To open a toy robot's three-finger claw, a slider must be pushed down 5.2 mm and let back up once per turn of a small gearbox. Please design the rotating piece between them.

Use the gearbox's output axis, with depth measured from the root of its stub and angles anticlockwise as seen from the gearbox.

- Stub: 5.7 mm round with two flats 4.1 apart, 6 long, tapering 0.6 degrees a side. The gearbox's face is 0.2 mm behind its root.
- Slider: an acetal ball nose, 4 mm across, 7.3 mm off the axis at 30 degrees. Its contact surface should average 19.8 mm deep. A spring presses it up with 6.5 to 10.4 N.
- Slider's stem: on the axis, 5.5 mm at its tip and 5.7 at 20 deep. It comes up to about 10 mm deep and needs guiding.
- Switch: a leaf at 180 degrees, resting 11.6 mm out, 1.4 to 2.8 mm deep; case at 14. It should be pressed when the claw is shut.
- A lamp shelf stands 10.8 mm out, about 21 deep.

Available torque is 0.099 N m. Build 60,000 a year, greased.

A slanted flat face gives a smooth rise and fall in one turn, with no step to catch the nose. For ±2.6 mm at a radius of 7.3 mm it slopes by 19.5 degrees. The spring then asks at most 10.4 N x 2.6 mm = 27 N mm plus friction, well inside 99 N mm.

PA6 runs well against the acetal nose and is injection moulded. To avoid a thick lump, the body is a cup open toward the gearbox: 20.6 mm outside, with a 1.5 mm wall and a 1.9 mm slanted floor. It passes inside the lamp shelf.

A hub in the middle has two jobs. Its upper end grips the stub about 0.09 mm tight, and the flats carry the torque. Below that, a bore widens with the stem's taper and guides it with 0.10 mm a side when the slider is up and 0.15 when it is down.

One lobe on the rim reaches 12.5 mm. It stands 150 degrees from the face's highest point, so it presses the switch when that point is over the nose and the claw is shut.

CAD program (build123d, mm):

```python
"""Claw cam. The output's axis is z, with the gearbox above; the stub's root is at z = -60.2, and depth runs down from there."""

import math
from functools import cache
from build123d import *

def polar(r, angle):
    return r * math.cos(math.radians(angle)), r * math.sin(math.radians(angle))


def rect(u0, v0, u1, v1, r=0):
    return [(u0, v0, r), (u1, v0, r), (u1, v1, r), (u0, v1, r)]


DRAFT, PIN_DRAFT = 0.75, 0.6  # on ribs, bosses and windows
SHUT_DRAFT = 3.5  # on windows in a side wall, where the mould's halves shut on each other
PEG_CRUSH = 0.16
OUTPUT_W = 3.8
GEAR_STEP = 2.2
CASE_FLOOR = 1.5
LID_T = 1.4
STUB_D = 5.6
STUB_FLATS = 4
STUB_L = 6
HAND_STAGES = 4
HAND_CASE_Z = -46
CAM_HUB_D = 8.4
INDEX_R = 10.3
INDEX_LOBE = [(9, -3), (12.5, -0.8, 0.5), (12.5, 0.8, 0.5), (9, 3)]
FINGER_RANGE = (-12, 18)
LEVER = 10
NOSE_R = 7.3
SWASH_Z = -80
SWASH_R = INDEX_R
STEM_D = 5.9
ACROSS = {"x": "yz", "y": "xz", "z": "xy"}


def spot(axes, *values):
    """A point whose coordinates are given in the order of axes, such as "zxy"."""
    return Vector(*(values[axes.index(a)] for a in "xyz"))


def outline(points, place, grow=0.0):
    """A closed wire through corners (u, v) or (u, v, radius), grown all round; place(u, v) gives the point in space."""
    corners = [Vector(p[0], p[1]) for p in points]
    sense = math.copysign(1, sum(a.cross(b).Z for a, b in zip(corners, corners[1:] + corners[:1])))
    marks = []
    for k, (p, c) in enumerate(zip(points, corners)):
        a, b = (c - corners[k - 1]).normalized(), (corners[(k + 1) % len(corners)] - c).normalized()
        c = c + Vector(a.Y + b.Y, -a.X - b.X) * (sense * grow / (1 + a.dot(b)))
        if len(p) > 2 and p[2]:
            r, turn = max(p[2] + math.copysign(1, a.cross(b).Z) * sense * grow, 0.1), math.acos(a.dot(b)) / 2
            marks.append([c - a * (r * math.tan(turn)), c + (b - a).normalized() * (r / math.cos(turn) - r), c + b * (r * math.tan(turn))])
        else:
            marks.append([c])
    marks, edges = [[place(q.X, q.Y) for q in mark] for mark in marks], []
    for mark, after in zip(marks, marks[1:] + marks[:1]):
        if len(mark) == 3:
            edges.append(Edge.make_three_point_arc(*mark))
        if (after[0] - mark[-1]).length > 1e-6:
            edges.append(Edge.make_line(mark[-1], after[0]))
    return Wire(edges)


def prism(points, axis, a, b, draft=0.0, grow=0.0):
    """An outline drawn out along an axis from a to b: true size at a, narrowing by the draft."""
    at = lambda h, more: outline(points, lambda u, v: spot(ACROSS[axis] + axis, u, v, h), grow + more)
    if not draft:
        return Solid.extrude(Face(at(a, 0)), spot(ACROSS[axis] + axis, 0, 0, b - a))
    return Solid.make_loft([at(a, 0), at(b, -abs(b - a) * math.tan(math.radians(draft)))], ruled=True)


def rod(d, axis, a, b, draft=0.0, at=(0, 0)):
    """A round along an axis from a to b: d across at a, narrowing by the draft."""
    axes = ACROSS[axis] + axis
    base = Plane(spot(axes, *at, a), x_dir=spot(axes, 0.6, 0.8, 0), z_dir=spot(axes, 0, 0, b - a))
    if not draft:
        return Solid.make_cylinder(d / 2, abs(b - a), base)
    return Solid.make_cone(d / 2, d / 2 - abs(b - a) * math.tan(math.radians(draft)), abs(b - a), base)


def turned(profile, origin=(0, 0, 0), way=(0, 0, 1), seam=(0, 1, 0)):
    """A profile of (radius, height) or (radius, height, corner radius) revolved about way; one that ends off the axis is closed to it."""
    origin, way, out = Vector(origin), Vector(way).normalized(), Vector(seam)
    points = [*([(0, profile[0][1])] if profile[0][0] else []), *profile, *([(0, profile[-1][1])] if profile[-1][0] else [])]
    return Solid.revolve(Face(outline(points, lambda r, h: origin + out * r + way * h)), 360, Axis(origin, way))


def join(*shapes):
    add(list(shapes), clean=False)


def cut(*shapes):
    add(list(shapes), mode=Mode.SUBTRACT, clean=False)


class Half:
    """One side of a flat seam. Heights run from the seam outward, the way in which the moulding is drawn."""

    def __init__(self, axis, at, side):
        self.axis, self.at, self.side = axis, at, side
        self.way = spot(ACROSS[axis] + axis, 0, 0, side)

    def level(self, h):
        return self.at + self.side * h

    def point(self, place, h):
        return spot(ACROSS[self.axis] + self.axis, *place, self.level(h))

    def pad(self, points, h0=-1, h1=60, draft=DRAFT, grow=0.0):
        """An outline that narrows outward."""
        return prism(points, self.axis, self.level(h0), self.level(h1), draft, grow)

    def pocket(self, points, h0=-1, h1=60, draft=DRAFT, grow=0.0):
        """An outline that widens outward: a window from outside, a rib from inside."""
        return self.pad(points, h0, h1, -draft, grow)

    def window(self, points, h, draft=SHUT_DRAFT):
        """A notch in a side wall, true size at its top, that widens toward the seam."""
        return self.pad(points, h, -3, -draft)

    def pin(self, place, d, h0, h1, draft=DRAFT):
        return rod(d, self.axis, self.level(h0), self.level(h1), draft, place)

    def bore(self, place, d, h0, h1=60, draft=DRAFT):
        return self.pin(place, d, h0, h1, -draft)

    def push_peg(self, place, hole_d, h, length=14):
        """A six-sided peg whose corners crush in a round hole at height h; its tip enters freely."""
        corners = [(place[0] + u, place[1] + v) for k in range(6) for u, v in [polar(hole_d / 2 + PEG_CRUSH, 60 * k + 15)]]
        return self.pocket(corners, h - 3, h + length, 3, -3 * math.tan(math.radians(3)))

    def round(self, place, profile):
        return turned(profile, self.point(place, 0), self.way, spot(ACROSS[self.axis] + self.axis, 0.6, 0.8, 0))

    def beyond(self, h=0.0, reach=500):
        """All that lies on the other side of the seam."""
        return self.pad(rect(-reach, -reach, reach, reach), -reach, h, 0)


def overlap(a, b):
    return Compound(a.intersect(b).solids())


DOWN = Half("z", 0, -1)


def gear_level(k):
    return CASE_FLOOR + 0.4 + GEAR_STEP * k


def case_height(stages):
    return gear_level(stages - 1) + OUTPUT_W + 0.3


def flatted(d, flats, z0, z1, draft=0.0, at=(0, 0)):
    """A round with two flats square to x."""
    x, y = at
    return overlap(rod(d, "z", z0, z1, draft, at), prism(rect(x - flats / 2, y - d, x + flats / 2, y + d), "z", z0, z1, draft))


def stub_socket(z0, z1):
    """The seat for a gearbox's stub, entered from z0."""
    return flatted(STUB_D + 0.01, STUB_FLATS + 0.01, z0, z1, PIN_DRAFT)


HAND_LID_Z = HAND_CASE_Z - case_height(HAND_STAGES) - LID_T
STUB_Z = HAND_LID_Z - 0.2
CAM_TOP = STUB_Z - 0.1
SWASH_RISE = LEVER * math.sin(math.radians((FINGER_RANGE[1] - FINGER_RANGE[0]) / 2))
NOSE_ANGLE = 30


@cache
def make_claw_cam():
    # A swash plate, highest on +x
    swash = lambda lift: prism([(x, SWASH_Z + lift + x * SWASH_RISE / NOSE_R) for x in (-15, 15)] + [(15, -100), (-15, -100)], "y", -15, 15)
    top = CAM_TOP
    with BuildPart() as inside:
        join(rod(2 * SWASH_R - 3, "z", top, -90, PIN_DRAFT))
        cut(swash(2), rod(CAM_HUB_D, "z", top, -90, -PIN_DRAFT))
        join(stub_socket(STUB_Z, STUB_Z - STUB_L - 1), rod(STEM_D - 0.27, "z", STUB_Z - STUB_L - 1, -90, -PIN_DRAFT))  # seat for the stub, bore for the stem
    with BuildPart() as cam:
        join(rod(2 * SWASH_R, "z", top, -90, PIN_DRAFT))
        join(DOWN.pad(INDEX_LOBE, -top, 3 - top).rotate(Axis.Z, 180 - NOSE_ANGLE))  # lobe for the index switch
        cut(swash(0), inside.part)
    return cam.part


result = make_claw_cam()
```
